- This is the roof of a multirotor's body, and the battery rides on it.
- Datum: craft centre, x aft, y sideways, in mm.
- It rests on eight posts tapped M3, at (±33.9, ±19.8) and (±116, ±16).
- Two rubber pads, 46 x 24, lie on it at x = 0 and x = 73. A 20 mm strap passes down each side of each pad.
- Two upright camera plates, 2 thick, end in 8 mm wide tabs at x = -105. Their inner faces are at y = ±9.5.
- The camera between them tilts up 40 degrees, and the upper edge of its lens then lies at x = -115.
- Battery leads, 6.5 in diameter, rise near the centreline aft of x = 105, close to live splices.
- Load: 80 N from the battery in a hard climb without payload, when 170 N of thrust lifts 2.98 kg, 1.4 kg of it battery. For balance its centre lies near x = 0, so that pad may carry it all.
- Outdoors, -20 to +40 °C; 1,000 a year.

The load is small and live wires run underneath, so an insulating sheet suits: 2 mm phenolic laminate, routed. It is also lighter than 1.5 mm aluminium.

The worst load is 80 N at x = 0, midway between posts 67.8 mm apart. The moment is at most 80 x 67.8 / 4 = 1,356 N mm. Strap slots leave 36 mm of width there, so the stress is 1,356 / (36 x 2² / 6) = 57 MPa. Common phenolic laminates bear about 100 MPa or more in bending, so the sheet holds.

The body is 42 mm wide, with a 36 mm neck toward the nose. Ears widen it to 49 mm at the middle posts, leaving 4.7 mm from hole centre to edge. Strap slots are 25 x 3 mm.

A notch 23 mm wide runs back to x = -113 so the tilted camera can look up. Another starts at x = 103 for the battery leads.

The tab slots are 2.3 mm wide, with the 0.3 mm of play outside, so the camera screws draw the tabs against the inner walls.

The part in CadQuery (millimetres):

```python
"""Top plate."""

import math
import cadquery as cq

M3_CLEAR = 3.3
PLATE_T = 2
CLAMP_R = 38
CLAMP_T = 10
BODY_END = 122
BODY_HALF = 21
NECK_HALF = 17.5
EAR_HALF = 24.5
END_POST_X, END_POST_Y = 116, 16
NOTCH_X, NOTCH_HALF = (-113, 103), 11.5  # in the top plate: the camera looks up through one, the battery leads rise through the other
PAD_X = (0, 73)
PAD_L = 46
STRAP_SLOT, STRAP_Y = (25, 3), 14  # for 20 mm webbing
ROOF_HOLE_X, ROOF_HOLE_D = -73, 7
CAMERA_X = -105
CAMERA_W = 19
TAB_L = 8
TAB_PLAY = 0.3
CHEEK_Y = (CAMERA_W + PLATE_T) / 2


def turned(point, angle):
    """A point of the plan, turned about the origin."""
    c, s = math.cos(math.radians(angle)), math.sin(math.radians(angle))
    return (point[0] * c - point[1] * s, point[0] * s + point[1] * c)


def four(x, y):
    return [(-x, -y), (-x, y), (x, y), (x, -y)]


def both_sides(half):
    """A closed outline from its half on +y."""
    return half + [(x, -y) for x, y in reversed(half) if y]


MID_POSTS = four(*turned((CLAMP_R, -CLAMP_T), 45))
NOSE_POSTS = [(-END_POST_X, s * END_POST_Y) for s in (-1, 1)]
TAIL_POSTS = [(END_POST_X, s * END_POST_Y) for s in (-1, 1)]


def cheek_slots():
    """The play lies outside: the camera's screws draw the tabs against the inner walls."""
    width = PLATE_T + TAB_PLAY
    return (
        cq.Workplane("XY")
        .pushPoints([(CAMERA_X, s * (CHEEK_Y + TAB_PLAY / 2)) for s in (1, -1)])
        .slot2D(TAB_L + TAB_PLAY + width, width)
        .extrude(PLATE_T)
    )


ear = MID_POSTS[2][0]
half = [(NOTCH_X[1], NOTCH_HALF), (BODY_END, NOTCH_HALF), (BODY_END, BODY_HALF), (ear + 14, BODY_HALF), (ear + 5, EAR_HALF), (ear - 5, EAR_HALF),
        (ear - 14, BODY_HALF), (14 - ear, BODY_HALF), (5 - ear, EAR_HALF), (-5 - ear, EAR_HALF), (-20 - ear, NECK_HALF), (ROOF_HOLE_X, BODY_HALF),
        (-BODY_END, BODY_HALF), (-BODY_END, NOTCH_HALF), (NOTCH_X[0], NOTCH_HALF)]
plate = (
    cq.Workplane("XY")
    .polyline(both_sides(half))
    .close()
    .extrude(PLATE_T)
    .edges("|Z")
    .filter(lambda e: abs(e.Center().x) < PAD_X[1] + 1)
    .fillet(15)
    .edges("|Z")
    .filter(lambda e: abs(e.Center().x) > PAD_X[1] + PAD_L / 2)
    .fillet(4)
    .cut(cheek_slots())
)
plate = (
    plate.faces(">Z")
    .workplane(origin=(0, 0, PLATE_T))
    .pushPoints(MID_POSTS + NOSE_POSTS + TAIL_POSTS)
    .hole(M3_CLEAR)
    .pushPoints([(ROOF_HOLE_X, 0)])
    .hole(ROOF_HOLE_D)
    .pushPoints([(x, s * STRAP_Y) for x in PAD_X for s in (1, -1)])
    .slot2D(*STRAP_SLOT)
    .cutThruAll()
)

result = plate
```
